Design the shaft that joins a frameless servo motor to a strain wave reducer in a robot joint. Heights run from the reducer's rear face along the axis.

- Reducer input: a 52 mm spigot ending at 6 mm, with six M3 threads on a 42.5 mm circle.
- Magnet hub: bore 30.05 mm, from 17 to 43 mm, glued.
- Ball bearing 30 × 42 × 7, from 43 to 50 mm, inner ring pressed on.
- Brake hub: bore 28 mm with one flat, from 55.5 to 67 mm; 1.5 N m.
- Encoder ring: bore 27 mm, 5 mm wide, starting at 75.5 mm, glued.
- A fixed cable sleeve, 22 mm outside, passes through the middle and must not be touched.
- The windings start at 14 mm, with a 52 mm bore; ahead of them the room is 67.5 mm across.
- Motor torque is 1.25 N m rated and about 3 N m at peak, at up to 4,300 rpm.
- Each arm has two such joints: 400 shafts a year.

Everything on this shaft must run true to one axis, so it is turned from C45 steel bar and drilled through. The holes and the flat are milled afterwards.

The through bore is 24 mm, which leaves 1 mm round the sleeve. At the front, a 57 mm flange has a recess 52 mm across and 3 mm deep that centres on the reducer's spigot. Its web is 4 mm thick, with six 3.4 mm holes. The M3 heads end at 13 mm, 1 mm short of the windings.

From there the diameters only step down, so each part slides on from the rear in its turn. A 31.6 mm shoulder at 17 mm locates the magnet hub. The 30.01 mm journal gives the bearing ring 0.01 mm of interference. The 28 mm tail has a flat 0.4 mm deep for the brake, and a step to 27 mm locates the encoder ring.

The thinnest wall is 1.5 mm, under the encoder ring, where almost no torque passes.

The model, in FreeCAD:

```python
"""Large rotor shaft."""

import math
import FreeCAD as App
import Part
from FreeCAD import Vector

Z = Vector(0, 0, 1)
CLEAR = {3: 3.4}
LEAD = 0.5
SNUG = 0.01
INPUT_END = 6
SHAFT_FLANGE = 4
STACK_AT = 19
WINDING_ROOM = 8
BELL = 10
BRAKE = 19
RING_GAP = 1.5
RING_STEP = 0.5
SHAFT_FLAT = 0.4

stack = 18
input_circle = 42.5

# Where the can, the end bell and the brake end.
can = STACK_AT + stack + WINDING_ROOM
bell = can + BELL
brake = bell + BRAKE

cup, r, tail, bore, face = 52 / 2, (30 + SNUG) / 2, 28 / 2, 24 / 2, INPUT_END + SHAFT_FLANGE

rotor_shaft_section = [
    (bore, INPUT_END),
    (cup, INPUT_END),
    (cup, 3.5),
    (cup + LEAD, 3),
    (cup + 2.5, 3),
    (cup + 2.5, face - LEAD),
    (cup + 2, face),
    (r + 0.8, face),
    (r + 0.8, STACK_AT - 2),
    (r, STACK_AT - 2),
    (r, bell - 2),
    (tail, bell - 1),
    (tail, brake + RING_GAP),
    (tail - RING_STEP, brake + RING_GAP),
    (tail - RING_STEP, brake + 6.2),
    (tail - RING_STEP - 0.3, brake + 6.5),
    (bore, brake + 6.5),
]
points = [Vector(x, 0, z) for x, z in rotor_shaft_section]
half = Part.Face(Part.makePolygon(points + points[:1]))
shaft = half.revolve(Vector(0, 0, 0), Z, 360)

flat = Part.makeBox(30 - (tail - SHAFT_FLAT), 40, 100 - bell, Vector(tail - SHAFT_FLAT, -20, bell))  # drives the brake's hub

holes = []
for k in range(6):
    t = math.radians(360 * k / 6)
    spot = Vector(math.cos(t) * input_circle / 2, math.sin(t) * input_circle / 2, INPUT_END)
    holes.append(Part.makeCylinder(CLEAR[3] / 2, SHAFT_FLANGE + 2, spot, Z))

result = shaft.cut([flat] + holes).removeSplitter()
Part.show(result)
```
